Four bolts clamp a porcelain bushing to a tank cover, through four loose feet. This part joins the feet, spreads the load and stops them from leaning outward. Radii are from the bushing's axis, heights from the top of the porcelain collar.

- **Bolts:** M10 with hexagon heads, heads up, at radius 61.5 mm, 90° apart, 7.5 kN each, with 18 mm washers on top.
- **Feet:** tops at 10 mm, 19.6 mm wide, from radius 47 to 74.2 mm. Their ends are rounded at 8.8 mm in plan, and over the top 3 mm the heel slopes in to radius 71.5 mm. They are pressed down from above and try to tip.
- **Collar:** up to 111 mm in diameter. Sheds above it block the way, so the part comes up over the collar from below, with the bolts already standing in place.
- **Room:** radius 90 mm; nothing lower than 15 mm below the collar's top. On one side a horn bracket of 1.5 mm sheet lies on the part, under the washers of two bolts. Its turned-down rim leaves only radius 81 mm at those bolts, and 76 mm at the rim's ends, 13° past them.

It stands outdoors. Yearly need: 20,000.

The part is a ring loaded at four points, with the feet trying to twist it. A flat plate would have to be thick, so I draw a rim on 2.5 mm sheet, 9.5 mm high overall. It is blanked, drawn, pierced and zinc plated. S355 is chosen because stress is estimated at about 250 MPa, still to be tested.

The bore is 112 mm and passes the largest collar. The bolts stand in notches 11 mm wide that open into the bore, so the ring can rise round bolts already in place.

Between bolts the ring is 132 mm across. At each bolt a lobe 32 mm wide reaches 77 mm. Its rim stands 0.3 mm behind the foot's heel and stops it from moving out. Lobe corners have 12 mm radii and blend into the ring at 18 mm, so the sheet draws without splitting. Holes are pierced after drawing, which keeps their positions true.

CAD program (build123d, mm):

```python
"""Fixing ring. z = 0 is its top face, 12.5 mm above the top of the porcelain collar."""

from build123d import *

BOLT_R, BOLT_HOLE = 123 / 2, 11  # DIN 42531: four M10 on 123
BOLT_ANGLES = (45, 135, 225, 315)
RING_T = 2.5
RING_H = 9.5
RING_D = 132
RING_BORE = 112
LOBE_REACH, LOBE_W, LOBE_R, LOBE_BLEND_R, DRAW_R = 77, 32, 12, 18, 3


def ring_outline():
    with BuildSketch() as outline:
        Circle(RING_D / 2 + LOBE_BLEND_R)
        for angle in BOLT_ANGLES[:2]:
            RectangleRounded(2 * (LOBE_REACH + LOBE_BLEND_R), LOBE_W + 2 * LOBE_BLEND_R, LOBE_R + LOBE_BLEND_R, rotation=angle)
        offset(amount=-LOBE_BLEND_R)
    return outline.sketch


def drawn_form(outline, t, depth, inset=0):
    """The outside of a pressing t thick, with its top at z = 0; with inset = t, its inside."""
    with BuildPart() as form:
        with BuildSketch(Plane.XY.offset(-depth)):
            add(outline)
            if inset:
                offset(amount=-inset)
        extrude(amount=depth - inset)
        fillet(form.edges().group_by(Axis.Z)[-1], DRAW_R + t - inset)
    return form.part


with BuildPart() as ring:
    add(drawn_form(ring_outline(), RING_T, RING_H))
    add(drawn_form(ring_outline(), RING_T, RING_H, RING_T), mode=Mode.SUBTRACT)
    with BuildSketch():  # the bolts stand in notches of the bore
        Circle(RING_BORE / 2)
        for angle in BOLT_ANGLES[:2]:
            SlotCenterToCenter(2 * BOLT_R, BOLT_HOLE, rotation=angle)
    extrude(amount=-RING_H, mode=Mode.SUBTRACT)

result = ring.part
```
